This is the lowest board of a child's corner bookshelf, with its underside 20 mm above the floor on a plinth. Two backs, each reaching 380 mm from the inside corner, hold it. With x along the right back and y along the left one, both from that corner, each back brings 8 mm dowels at 60 and 300 mm and M6 bolts at 92 and 268 mm, reaching 42.5 mm in at mid-thickness. A front upright 160 × 20 mm stands on it from x = 0, centred on y = 353, with dowels at x = 32 and 128 and a cam bolt with 11 mm of thread at x = 80; it presses down with up to 500 N. Plinth screws enter 15.5 mm from below at (104, 353), (240, 353), (343, 50), (343, 225), (338, 302) and (292, 348). The right back's holes at 268 and 300 mm and the front plinth's at x = 104 are slots with 10 mm of travel along x, so that the board can swell and shrink. Books add 100 N. Bare feet pass its edge, and the top must show no fittings. Volume: 1,500 a year.

I choose edge-glued beech, 20 mm thick and routed to 365 × 375 mm, which keeps it inside the backs' 380 mm. The grain runs along y, so the upright's distance from the right back does not change with humidity. The free corner has a 100 mm radius for passing feet.

The edge is moulded with stock 4 mm cutters: a 10 mm bead below and, above it, a step set back 8 mm. The flat top then ends at y = 363, exactly under the upright's front face.

Barrel nuts for the bolts go into 9.8 mm holes from below, 35 mm in from the edges and 16 mm deep, so 4 mm of wood covers them. The plinth pilots are also 16 mm deep and blind.

The cam bolt's hole is 12 mm deep and only 14 mm from end grain. I accept that because the two dowels beside it take the shear.

The model, in OpenSCAD:

```openscad
// Bottom board. The origin is the backs' inside corner, at mid-thickness, with z up; the brief's y runs toward -Y.

$fn = 96;
FRONT_FN = 192; // for the large front corner
MOULD_FN = 48;
eps = 0.01;

T = 20; // frames, boards, plinth and upright
STILE_W = 60;
NARROW_W = STILE_W - T; // the wide corner stile laps the narrow one
FIELD_W = 280; // between the stiles
BACK_MID = NARROW_W + FIELD_W / 2;
BOARD_X = 365;
BOARD_Y = 375;
FRONT_R = 100;
END_R = 12; // the edge curls in toward the right back,
END_OVERRUN = 5; // on a corner that lies so far behind its face
BEAD_T = 10;
STEP = 8;
MOULD_R = 4;
UPRIGHT_FRONT = BOARD_Y - STEP - MOULD_R;
PLINTH_INSET = 2;
PLINTH_W = 40;
ARC_CENTRE = [BOARD_X - FRONT_R, FRONT_R - BOARD_Y];
PLINTH_MID = PLINTH_INSET + PLINTH_W / 2; // screw line, from the board's edge
FRONT_PLINTH_SCREWS = [104, 240];
SIDE_PLINTH_SCREWS = [50, 225];
CORNER_PLINTH_ANGLE = 25; // a screw to each side of its middle
UPRIGHT_W = 160;
UPRIGHT_MID = UPRIGHT_FRONT - T / 2;
UPRIGHT_DOWELS = [-48, 48]; // into each board, to either side of a cam
BOLTS = [-88, 88];
DOWELS = [-120, 120];
BOLT_HOLE = 7;
BOLT_DEPTH = 50;
NUT_L = 12; // M6 barrel nut 10 x 12, lined up and pressed in at the factory
NUT_HOLE = 9.8;
NUT_SETBACK = 35;
NUT_DEPTH = T / 2 + NUT_L / 2;
DOWEL_HOLE = 8.1;
DOWEL_IN_FACE = 12; // hole depths
DOWEL_IN_EDGE = 20;
CAM_THREAD_L = 11;
CAM_PILOT = 5;
CAM_PILOT_DEPTH = CAM_THREAD_L + 1;
PILOT = 2.8;
SCREW_L = 35;
PILOT_DEPTH = SCREW_L - T + 1;
NUT_SPOTS = concat(
    [for (b = BOLTS) [BACK_MID + b, -NUT_SETBACK]],
    [for (b = BOLTS) [NUT_SETBACK, -BACK_MID + b]]
);
END_DOWEL_SPOTS = [for (d = UPRIGHT_DOWELS) [UPRIGHT_W / 2 + d, -UPRIGHT_MID]];
END_CAM_BOLT_SPOT = [UPRIGHT_W / 2, -UPRIGHT_MID];
CORNER_PLINTH_SCREWS = [for (side = [-1, 1]) -45 + side * CORNER_PLINTH_ANGLE];
PLINTH_SPOTS = concat(
    [for (x = FRONT_PLINTH_SCREWS) [x, PLINTH_MID - BOARD_Y]],
    [for (y = SIDE_PLINTH_SCREWS) [BOARD_X - PLINTH_MID, -y]],
    [for (a = CORNER_PLINTH_SCREWS) ARC_CENTRE + (FRONT_R - PLINTH_MID) * [cos(a), sin(a)]]
);

// Flat-bottomed holes, to be cut from the part; they run up from z = 0.
module bore(spots, d, depth) {
    for (p = spots)
        translate([p[0], p[1], -eps])
            cylinder(d = d, h = depth + eps);
}

// A disc with a moulded rim, rounded above and, for a bead, below.
module corner(r, thickness, bead) {
    rotate_extrude()
        hull() {
            square([r - MOULD_R, thickness]);
            translate([r - MOULD_R, thickness - MOULD_R])
                circle(MOULD_R, $fn = MOULD_FN);
            if (bead)
                translate([r - MOULD_R, MOULD_R])
                    circle(MOULD_R, $fn = MOULD_FN);
            else
                square([r, thickness - MOULD_R]);
        }
}

// The rear corner is the origin, and the front corner is round; the board overruns its back and left faces.
module board_blank(width, depth, radius, thickness, bead = false) {
    hull() {
        translate([width - radius, radius - depth, 0])
            corner(radius, thickness, bead, $fn = FRONT_FN);
        translate([width - END_R, END_OVERRUN - END_R, 0])
            corner(END_R, thickness, bead);
        for (y = [END_R - depth, END_OVERRUN - END_R])
            translate([-END_R, y, 0])
                corner(END_R, thickness, bead);
    }
}

module overrun() {
    translate([-BOARD_X, 0, -T])
        cube([3 * BOARD_X, 2 * END_OVERRUN, 2 * T]);
    translate([-3 * END_R, -1.5 * BOARD_Y, -T])
        cube([3 * END_R, 2 * BOARD_Y, 2 * T]);
}

// Planes to bore from
module back() rotate([90, 0, 0]) children();
module left() rotate([90, 0, 90]) children();
module underside() translate([0, 0, -T / 2]) children();
module top() translate([0, 0, T / 2]) mirror([0, 0, 1]) children();

difference() {
    // A bead on the outer face (below) and a rounded step toward the upright
    union() {
        translate([0, 0, -T / 2])
            board_blank(BOARD_X, BOARD_Y, FRONT_R, BEAD_T, bead = true);
        translate([0, 0, BEAD_T - T / 2 - eps])
            board_blank(BOARD_X - STEP, BOARD_Y - STEP, FRONT_R - STEP, T - BEAD_T + eps);
    }
    overrun();

    // Edge holes for bolts and dowels, and the nuts' holes in the underside
    back() bore([for (b = BOLTS) [BACK_MID + b, 0]], BOLT_HOLE, BOLT_DEPTH);
    left() bore([for (b = BOLTS) [-BACK_MID + b, 0]], BOLT_HOLE, BOLT_DEPTH);
    back() bore([for (d = DOWELS) [BACK_MID + d, 0]], DOWEL_HOLE, DOWEL_IN_EDGE);
    left() bore([for (d = DOWELS) [-BACK_MID + d, 0]], DOWEL_HOLE, DOWEL_IN_EDGE);
    underside() bore(NUT_SPOTS, NUT_HOLE, NUT_DEPTH);

    // The upright's dowels and cam bolt, and the plinth's screws
    top() bore(END_DOWEL_SPOTS, DOWEL_HOLE, DOWEL_IN_FACE);
    top() bore([END_CAM_BOLT_SPOT], CAM_PILOT, CAM_PILOT_DEPTH);
    underside() bore(PLINTH_SPOTS, PILOT, PILOT_DEPTH);
}
```
